The main spring of a prosthetic foot is a carbon fork with two prongs at the heel. This part joins the prongs to the tendon that pulls them up. Datum: the tendon's lower pin, x forward along the fork, z square to it.

- The prongs run from x -7 forward, between z -6 and 1.6. They lie from y 13 to 27 on each side, with a 6.4 mm hole at x 1, y ±20. The corners of their tips are chamfered by 1.5 mm, and the fork's faces are sealed with clear lacquer.
- The pin is 8 mm across and 24 mm long, and must not work out.
- The tendon's eye has a radius of 10.5 mm and needs a 14 mm gap. The tendon rises from it.
- Pull is 2,450 N upward at each step, and about 670 N downward at heel strike.
- Below z -18 the sole's spring needs room. The foot's shell allows 60 mm of width.
- Damp and grit; 20 a year.

The larger force is upward, so the part bridges the prongs from below and bears on their undersides. Its two M6 screws then carry only the 670 N of heel strike. The ledges under the prongs are 7 mm thick and tapped right through.

Between the prongs stands a boss 25 mm wide with a 14 mm pocket for the eye. Its cheeks are 5.5 mm thick. The 24 mm pin bears on about 5 mm in each, or 31 MPa at 2,450 N. The prongs lie 0.5 mm beside the boss and shut the pin in, so it needs no clip.

The pocket's floor is at z -11.5, 1 mm below the eye. A 4 mm wall stands behind the prong tips. The whole is 54 mm wide, flush with the fork, with chamfered upper corners toward the shell. Milling from 7075-T6 keeps it light at the heel. The fork's lacquer must stay whole, since bare carbon would corrode the aluminium in the damp.

The model, in CadQuery:

```python
"""Spring holder. It bridges the prongs from below and houses the lower eye; the prongs shut its pin in."""

import cadquery as cq

heel_pin_x, heel_pin_z = -140, 6  # lower tendon pin, along the fork from its front bolts and above its underside
lead_in = 0.5
edge_break = 0.3
blade_w = 54
blade_front = 13
middle_l = 160
prong_tip = blade_front - middle_l
prong_holes = [(prong_tip + 8, -20), (prong_tip + 8, 20)]
pin_d = 8
eye_d = 21
fork_gap = 14
holder_back, holder_front = -11.5, 15
holder_under, holder_top = -13, 9
holder_wall, holder_ledge_front = 4, 7.5
holder_chamfer, holder_chin, holder_back_chamfer = 4, 3, 0.6
holder_boss_w, holder_boss_corner = 25, 2.5
holder_boss_root, holder_seat_corner = 4.5, 3
holder_pocket_front, holder_floor, holder_pocket_corner = 12, 1.5, 3.2

holder_h = holder_top - holder_under
holder_rear = [(-blade_w / 2, holder_under), (blade_w / 2, holder_under), (blade_w / 2, holder_top - holder_chamfer), (blade_w / 2 - holder_chamfer, holder_top),
               (holder_chamfer - blade_w / 2, holder_top), (-blade_w / 2, holder_top - holder_chamfer)]
holder_chin_cut = [(holder_front - holder_chin, holder_under), (holder_front, holder_under), (holder_front, holder_under + holder_chin)]
holder_bolts = [(x - heel_pin_x, y) for x, y in prong_holes]

# The step in which one prong lies, between the back wall and the boss.
prong_seat = (
    cq.Workplane("XY", origin=(holder_back + holder_wall, holder_boss_w / 2, -heel_pin_z))
    .box(holder_front - holder_back, (blade_w - holder_boss_w) / 2 + holder_wall, eye_d, centered=False)
    .edges("|Z and <X and <Y").fillet(holder_seat_corner)
)

pocket = (
    cq.Workplane("XY", origin=(holder_back, 0, holder_under + holder_floor))
    .box(holder_pocket_front - holder_back, fork_gap, eye_d, centered=(False, True, False))
    .edges("|Z and >X").fillet(holder_pocket_corner)
)

rear = (
    cq.Workplane("YZ", origin=(holder_back, 0, 0))
    .polyline(holder_rear).close().extrude(blade_w)
    .faces("<X").edges().chamfer(holder_back_chamfer)
)

chin = cq.Workplane("XZ").polyline(holder_chin_cut).close().extrude(blade_w, both=True)

boss = (
    cq.Workplane("XY", origin=(holder_back, 0, holder_under))
    .box(holder_front - holder_back, holder_boss_w, holder_h, centered=(False, True, False))
)

# ledge and boss
holder = (
    cq.Workplane("XY", origin=(holder_back, 0, holder_under))
    .box(holder_ledge_front - holder_back, blade_w, holder_h, centered=(False, True, False))
    .union(boss)
    .edges("|Z and >X").fillet(holder_boss_corner)
    .edges(cq.selectors.BoxSelector(
        (holder_ledge_front - 0.5, -holder_boss_w / 2 - 0.5, holder_under + 1),
        (holder_ledge_front + 0.5, holder_boss_w / 2 + 0.5, holder_top - 1),
    ))
    .fillet(holder_boss_root)
)

# prong seats and pocket
holder = (
    holder.cut(prong_seat)
    .cut(prong_seat.mirror("XZ"))
    .cut(pocket)
    .faces("<Z or >Z").edges().chamfer(lead_in)
    .intersect(rear)
    .cut(chin)
)

# pin and bolts
result = (
    holder
    .copyWorkplane(cq.Workplane("XZ", origin=(0, -blade_w / 2, 0)))
    .pushPoints([(0, 0)]).hole(pin_d)
    .edges(cq.selectors.NearestToPointSelector((0, -holder_boss_w / 2, 0))).chamfer(edge_break)
    .copyWorkplane(cq.Workplane("XY", origin=(0, 0, holder_top)))
    .pushPoints(holder_bolts).hole(6)
)
```
